Two 6805 bearings (25 x 37 x 7 mm) carry the turning waist of a small robot arm. We need the ring that keeps their inner rings 5 mm apart on the 25 mm spindle.

It turns with the spindle. Round it, between the outer rings, stands a fixed ring with a 33 mm bore, also 5 mm long. The two lengths must match, or the bearings will be strained. The inner rings' end faces reach out to about 28.8 mm diameter.

During assembly the second bearing is pressed on until it stops against this part; allow 2 kN. After that it sits dry behind a seal. Three hundred a year are needed.

The hardest moment for this ring is the pressing, not the running. I make it 25.2 mm in the bore, 28 mm outside and 5 mm long. Its end area is π/4 x (28² - 25.2²) = 117 mm², so 2 kN gives 17 MPa. Aluminium 6061-T6 carries that easily.

The bore has 0.2 mm of play and slides over the spindle by hand. The outside stays within the inner ring's face, so the spacer never touches a seal, and it leaves 2.5 mm all round to the fixed ring.

The length matters most. The ring is turned from tube, parted off, and then faced to the measured length of the fixed ring it is paired with. Pairing gives a close match without a tight tolerance on either piece.

The model, in build123d:

```python
"""Inner spacer. Stops the lower bearing's inner ring as it is pressed on; it is paired in length with the spacer between the outer rings."""

from build123d import *

WAIST_BEARING = (25, 37, 7)
WAIST_BEARING_ZS = (4, 16)
WAIST_HUB_SHOULDER = 28
WAIST_SPACER_Z = WAIST_BEARING_ZS[0] + WAIST_BEARING[2]
WAIST_SPACER_H = WAIST_BEARING_ZS[1] - WAIST_SPACER_Z


def turned(*points, mode=Mode.ADD):
    """Feature: the outline (radius, z) revolved about Z."""
    revolve(Face(Wire.make_polygon([(r, 0, z) for r, z in points])), Axis.Z, mode=mode)


with BuildPart() as spacer:
    bore, r, h = WAIST_BEARING[0] / 2 + 0.1, WAIST_HUB_SHOULDER / 2, WAIST_SPACER_H
    turned((bore, 0), (r, 0), (r, h), (bore, h))

result = spacer.part
```
